The welding power source travels on top of a gantry, half on the beam and half on the walkway behind it. It needs a firm mounting there. Datum: the middle of the power source's footprint, y to the rear.

- The machine stands on its cooler, 440 x 700 mm, and weighs 111 kg in all. Its centre of mass is about 500 mm up.
- Fixing ears 5 mm thick have 9 mm holes at x = ±240, y = ±280, for M8 x 14 screws.
- The floor is level but changes at y = −60: a 10 mm beam plate in front, a 5 mm walkway plate behind.
- The beam is closed underneath.
- The gantry can brake at 1.6 m/s² along y.
- 20 a year.

Two of the four screws would land in the 5 mm walkway, which is too thin for an M8 thread, and the other two over a closed box. One plate across both surfaces gives all four the same footing.

It is 540 x 700 x 10 mm, laser-cut from S235, then drilled and tapped. The screws pass 5 mm of ear and enter 9 mm, so they stop just above the floor. The width leaves 30 mm from each hole to the edge. The plate is welded down round its edge.

Braking tips the machine with 111 x 1.6 x 0.5 = 89 N·m. Its weight resists with 1,089 N x 0.28 m = 305 N·m, so the screws only keep it in place and a heavier plate would gain nothing.

CAD program (FreeCAD, mm):

```python
"""Welder plinth."""

import FreeCAD as App
import Part
from FreeCAD import Vector


def grid(xs, ys):
    return [(x, y) for x in xs for y in ys]


def both(*sizes):
    return [side * size for size in sizes for side in (-1, 1)]


WELDER_W = 440
WELDER_D = 700
PLINTH_T = 10
WELDER_SCREWS = grid(both(240), both(280))

outline = (WELDER_W + 100, WELDER_D)
thickness = PLINTH_T
holes = [(8, WELDER_SCREWS)]

width, depth = outline
plinth = Part.makeBox(width, depth, thickness, Vector(-width / 2, -depth / 2, 0))
for diameter, points in holes:
    for x, y in points:
        plinth = plinth.cut(Part.makeCylinder(diameter / 2, thickness, Vector(x, y, 0)))

result = plinth
Part.show(result)
```
